I need the long horizontal members of a welded machine base, one design for top and bottom, front and rear. Each fits between two corner uprights standing 1,720 mm apart, face to face. Measured from the middle, 40 mm square uprights are welded to it at ±330 mm. The upper ones carry a steel tool plate on their top face. A plate screw comes down at the middle into a 20 mm round threaded bush, 14 mm long, which we weld in. At ±425 mm, and 5 mm from the rail's middle line toward the outside of the base, M8 cap screws with 13 mm heads come up from below, and their heads bear on the underside of the plate. Allow 3 kN anywhere between the inner uprights and 1.5 kN at ±425. The base is painted and stands indoors. We need 16 a year.

Square tube 40 x 40 x 4 in S235 matches the uprights, so every joint is a plain butt with weld all round. It is sawn to 1,720 mm and drilled.

The worst load is 3 kN in the middle of the 620 mm clear span. That gives 3,000 x 620/4 = 465 N m, and the bush's hole cuts the section modulus there from 5,900 to about 3,800 mm³. Even with no help from the bush and the ends taken as hinged, the stress is about 122 MPa, against a yield point of 235 MPa.

A 20 mm hole in the top wall takes the bush. At ±425 mm, 28 mm holes go through both walls, for screw head and key to pass right up to the plate. The screws stand 5 mm off the middle line, so 14 - 5 - 6.5 = 2.5 mm is left beside the head. 24 mm holes would leave only 0.5 mm, and a welded frame can stray by more. The 28 mm holes cut the modulus there to about 2,300 mm³. With 1.5 kN at that point, 75 mm from the upright's face, the stress is about 42 MPa.

The lower rails get the same holes, so there is only one piece to saw and drill.

CAD program (CadQuery, mm):

```python
"""Long rail. It runs along Z, with its middle at the origin; its top wall looks to +Y."""

import cadquery as cq

WIDTH = 1800

TUBE, TUBE_WALL = 40, 4
BUSH_D = {6: 16, 8: 20}


def square_tube(length, side=TUBE, wall=TUBE_WALL):
    bore = side - 2 * wall
    inside = cq.Workplane("XY").box(bore, bore, length).edges("|Z").fillet(1)
    return cq.Workplane("XY").box(side, side, length).edges("|Z").fillet(wall + 1).cut(inside)


def holes(points, diameter, depth):
    """Holes into the top wall, at (x, z) points."""
    top = cq.Workplane("XZ", origin=(0, TUBE / 2, 0))
    return top.pushPoints(points).circle(diameter / 2).extrude(depth)


INNER_POST_X = 425

tube = (
    square_tube(WIDTH - 2 * TUBE)
    .cut(holes([(0, 0)], BUSH_D[8], TUBE_WALL))
    .cut(holes([(0, -INNER_POST_X), (0, INNER_POST_X)], 28, TUBE))  # the M8 cap screws go up through these, 5 mm off the middle line
)

result = tube
```
